A patient chair's top pad folds down behind the backrest or turns up through 180°, on two links. The datum is the hinge axis, with the pad hanging. An M6 screw or stud passes through each link on that axis, and a toothed steel locking ring, 24 mm across, is fixed to its inner face there; when a hand knob is slackened, the link must give 0.6 mm sideways to free the teeth. The pad's steel plate has its near face 20 mm behind the axis, from 104 to 236 mm below it. With the pad up, the link must come to rest on the backrest's plate, whose rear face is then 16 mm in front of the axis and ends 14 mm above it. A head leans back on the pad's far edge, 290 mm out, with 100 N. That makes 100 links a year.

The link must be stiff in its own plane and give a little sideways, which is what a flat plate does. I use 6 mm S235, cut by laser and tumbled, so that ring and pad plate can be welded on.

A 6.6 mm hole takes the hinge screw, in a rounded head wide enough for the 24 mm ring. Below it the link narrows to a strip that runs along the pad's plate and gives 126 mm of weld.

The narrow strip decides the strength. About 70 mm from the hinge it is 16 mm wide; half of 100 N at 220 mm makes 11 N m, and 6 × 16² / 6 = 256 mm³ gives 43 MPa.

The rear edge near the hinge is set 16 mm from the axis. Turned up, it lies flat on the backrest's plate, over the 9 mm that the plate offers there. This stop only sets the upright position. A head that leans back draws the link away from it, so the toothed rings must hold the load, 100 × 0.29 / 2 = 14.5 N m each.

The model, in CadQuery:

```python
"""Top link."""

import cadquery as cq

CLEAR = {2: 2.4, 2.5: 2.9, 3: 3.4, 4: 4.5, 5: 5.5, 6: 6.6, 8: 9, 10: 11, 12: 13.5, 16: 17.5}


def flat_piece(points, thick):
    """A plate on z = 0 within the points; a third number rounds that corner."""
    plate = cq.Workplane("XY").polyline([p[:2] for p in points]).close().extrude(thick)
    for x, y, radius in [p for p in points if len(p) > 2]:
        plate = plate.edges(cq.selectors.NearestToPointSelector((x, y, thick / 2))).fillet(radius)
    return plate


PAD_PLATE = 6
BACK_FACE, TOP_FACE = 22 - PAD_PLATE, -26 + PAD_PLATE  # the rear face of the back plate, and the front face of the folded top plate


def make_top_link():
    link = flat_piece([(-12, 13, 11), (13, 13, 12), (13, -20, 20), (-4, -70, 40), (-6, -230, 6), (TOP_FACE, -230), (TOP_FACE, -70), (-BACK_FACE, -50), (-BACK_FACE, -5)], PAD_PLATE)
    return link.faces(">Z").workplane(origin=(0, 0, 0)).hole(CLEAR[6])


result = make_top_link()
```
